The lower eye of a gas strut must be held off a steel motor plate in a mobile robot's wheel suspension. This part bridges the distance. All lengths run from the plate's inner face, along the pin's axis.

- Strut eye: 23.4 mm wide, centred 44 mm from the plate.
- Pin: shoulder 12 mm across and 25 mm long, seated on this part, with an M10 thread 16 mm long.
- A gearmotor's flat side lies 26 mm from the pin's axis.
- Load at the eye: 1100 N square to the pin when the strut is locked, 150 N when driving.
- The plate is mild steel, and the joint to it is permanent.
- Quantity: 600 a year, for dry indoor machines.

The eye's near side is 32.3 mm from the plate, so the part is 32 mm long and leaves 0.3 mm for the eye to turn. It is a piece of 25 mm round mild steel bar, sawn, welded to the plate and tapped. A round piece needs no aligning about its axis.

The strut's force acts 44 mm from the weld: 1100 × 44 = 48 N m, which gives 32 MPa in a 25 mm bar. The motor's side stays 13.5 mm away.

The M10 thread is 20 mm deep, 4 mm more than the pin needs. Its drilled hole ends about 8 mm before the plate, so the section at the weld, where bending is greatest, stays solid.

The part in OpenSCAD (millimetres):

```openscad
// Strut boss. The pin seats at z = 0; the plate's inner face lies at z = 32.

$fn = 96;
eps = 0.01;

ROCKER_T = 12;
SPACER = [50, 20, 50];
STRUT_BOSS_D = 25;
CRANK = ROCKER_T + SPACER[1];
STRUT_PIN = [12, 25, 10, 16];
PITCH = 1.5;  // M10

// A tapped hole up from z = 0, with its pilot drilled past the thread.
module tap(d, depth, pitch) {
    pilot = d - pitch;
    drilled = depth + 2.5 * pitch;
    translate([0, 0, -eps]) {
        cylinder(d = d, h = depth + eps);
        cylinder(d = pilot, h = drilled + eps);
    }
}

difference() {
    cylinder(d = STRUT_BOSS_D, h = CRANK);
    // strut pin
    tap(STRUT_PIN[2], 20, PITCH);
}
```
